- Bearing on which the head of a wind ornament turns and rests. The head is dropped on by hand and lifted off again.
- Datum: the underside of the head's pine beam, on the pivot axis.
- It sits in a 12 mm hole, 15 mm deep, open at the datum. A 3.3 mm hole continues above.
- Fixed brass pivot: 6 mm rod up to 11 mm above the datum, then a 90 degree cone to a 2.5 mm tip, which runs on and ends in a blunt 1.2 mm point.
- It carries 4 N of weight, and 1.2 N sideways acting 102 mm above the datum.
- It must turn in a 3 m/s breeze, dry, in damp air.
- Two hundred wanted each year.

A light breeze has to turn this joint without oil, so I choose acetal, which slides well on brass and hardly swells in damp. It is turned from bar.

The outside is 12.1 mm, a 0.1 mm press in the pine, with a 0.5 mm chamfer to lead it in. Inside, a 6.2 mm bore runs on the rod and a 2.6 mm bore on the tip, with a 90 degree seat between them for the weight. Pressing in can close the rod's bore by something like 0.1 mm, and the tip's by less, so a closer fit on the rod could grip it. The two bores steady the head 13 mm apart, and even as drilled their play lets it tilt only 0.7 degrees.

The mouth is countersunk to 10 mm. It catches the pivot's point from about 4 mm off centre and still leaves a 1 mm wall.

CAD program (FreeCAD, mm):

```python
"""Liner. Mouth up, so upside down from its place in the head; the beam's underside is at z = 15."""

import FreeCAD as App
import Part
from FreeCAD import Vector

SPIKE_D = 6
TIP_D = 2.5
LINER_D, LINER_L, LINER_MOUTH, LINER_CHAMFER = 12, 15, 10, 0.5  # the head turns in a liner with a countersunk mouth
LINER_PLAY, TIP_PLAY = 0.2, 0.1  # on rod and tip, as drilled; the bores close when the liner is pressed in
CONE_DEPTH = 11  # the head rides on the 90 degree cone between rod and tip
PRESS = 0.1  # interference of the liner in its hole; it is knurled as well, to grip the pine

seat = CONE_DEPTH - LINER_PLAY / 2
seat_z = LINER_L - seat
mouth_r = LINER_MOUTH / 2
bore_r = (SPIKE_D + LINER_PLAY) / 2
tip_r = (TIP_D + TIP_PLAY) / 2

liner = Part.makeCylinder((LINER_D + PRESS) / 2, LINER_L)
bottom = min(liner.Faces, key=lambda f: f.CenterOfMass.z)
liner = liner.makeChamfer(LINER_CHAMFER, bottom.Edges)

# 90 degree cones are as high as their radius
bore = Part.makeCylinder(bore_r, seat, Vector(0, 0, seat_z))
mouth = Part.makeCone(0, mouth_r, mouth_r, Vector(0, 0, LINER_L - mouth_r))
cone = Part.makeCone(0, bore_r, bore_r, Vector(0, 0, seat_z - bore_r))
tip = Part.makeCylinder(tip_r, LINER_L)

result = liner.cut(bore).cut(mouth).cut(cone).cut(tip)
Part.show(result)
```
